The piston of a double-acting air cylinder runs in a 63 mm bore between two bumpers whose faces are 63.5 mm apart, and must travel 50.5 mm. The bumpers are 34 mm inside, give up to 1.4 mm, and have metal 4.5 mm behind their faces. A 20 mm rod joins at the front: shoulder, 14 mm spigot 3 mm long, a relief with a 9.8 x 2.4 mm O-ring, then an M12 x 1.25 thread ending 18 mm from the shoulder. The piston carries a two-way seal (groove 55 mm in diameter, 3 mm wide), a split wear ring 1.5 x 4.8 mm, and a magnet ring 59.4 x 47 x 3.8 mm. Knocks reach 11.4 kN, of which the rod pulls 8.3 kN. Make 4,000 a year.

Stop spacing less travel leaves 13 mm of thickness, which is too little for a spigot and a good thread. A 24 mm hub therefore stands 2.5 mm out on each side, inside the bumpers, and brings the length to 18 mm. It still has 2 mm to the metal behind, against 1.4 mm of give. The thread engages nearly 11 mm, so 8.3 kN shears it at about 23 MPa.

There isn't width for three grooves side by side. The magnet goes under the wear ring, in a 4 mm groove cut into the floor of the 5 mm one, and the ring rests on 0.5 mm ledges.

The outside is 62.2 mm, 0.4 mm clear of the bore all round, so the wear ring touches first. Two 4 mm holes in the rear face take a pin spanner.

6061-T6 keeps the moving mass low. Lands, grooves, pilot and thread are turned in one chucking, which keeps them concentric.

CAD program (FreeCAD, mm):

```python
"""Piston. The front face lies on z = 0, with a hub to each side."""

import FreeCAD as App
import Part
from FreeCAD import Vector
from math import cos, pi, radians, sin, tan

BORE = 63
EDGE = 0.5  # lead-in at bore mouths and broken edges
DRILL_POINT = 140
M12 = 12
SPIGOT_D = 14
SPIGOT_SEAT_L = 6.2
PISTON_D, PISTON_L, HUB_D, HUB_L = 62.2, 13, 24, 2.5
SEAL_GROOVE_Z, SEAL_GROOVE_W, SEAL_GROOVE_D = 1.5, 3, 55
WEAR_GROOVE_Z, WEAR_GROOVE_W, WEAR_GROOVE_D = 5.8, 5, 59.7
MAGNET_GROOVE_W, MAGNET_GROOVE_D = 4, 47
SPANNER_HOLE_D, SPANNER_HOLE_DEPTH, SPANNER_PITCH = 4, 5, 30


def half_section(points):
    """The closed outline (radius, z) of a round piece."""
    corners = [Vector(x, 0, z) for x, z in points]
    return Part.Face(Part.makePolygon(corners + corners[:1]))


def band(inner_d, outer_d, z, width):
    """The section of a plain ring or groove."""
    return half_section([(inner_d / 2, z), (outer_d / 2, z), (outer_d / 2, z + width), (inner_d / 2, z + width)])


def revolve(section):
    return section.revolve(Vector(0, 0, 0), Vector(0, 0, 1), 360)


def point_length(d):
    return d / 2 / tan(radians(DRILL_POINT / 2))


def drilling(drill_d, depth):
    """The room of a drilled hole that goes down from z = 0."""
    return revolve(half_section([(0, 0), (drill_d / 2, 0), (drill_d / 2, -depth), (0, -depth - point_length(drill_d))]))


r, hub, rear = PISTON_D / 2, HUB_D / 2, PISTON_L + HUB_L
pilot_end = SPIGOT_SEAT_L - HUB_L
piston = revolve(half_section([(SPIGOT_D / 2 + EDGE, -HUB_L), (hub - EDGE, -HUB_L), (hub, EDGE - HUB_L), (hub, 0), (r - EDGE, 0), (r, EDGE),
                               (r, PISTON_L - EDGE), (r - EDGE, PISTON_L), (hub, PISTON_L), (hub, rear - EDGE), (hub - EDGE, rear), (M12 / 2, rear),
                               (M12 / 2, pilot_end), (SPIGOT_D / 2, pilot_end), (SPIGOT_D / 2, EDGE - HUB_L)]))
piston = piston.cut(revolve(band(SEAL_GROOVE_D, BORE, SEAL_GROOVE_Z, SEAL_GROOVE_W)))
piston = piston.cut(revolve(band(WEAR_GROOVE_D, BORE, WEAR_GROOVE_Z, WEAR_GROOVE_W)))
piston = piston.cut(revolve(band(MAGNET_GROOVE_D, BORE, WEAR_GROOVE_Z + (WEAR_GROOVE_W - MAGNET_GROOVE_W) / 2, MAGNET_GROOVE_W)))
for angle in (0, pi):
    place = Vector(SPANNER_PITCH / 2 * cos(angle), SPANNER_PITCH / 2 * sin(angle), PISTON_L)
    piston = piston.cut(drilling(SPANNER_HOLE_D, SPANNER_HOLE_DEPTH).translated(place))

result = piston.removeSplitter()
Part.show(result)
```
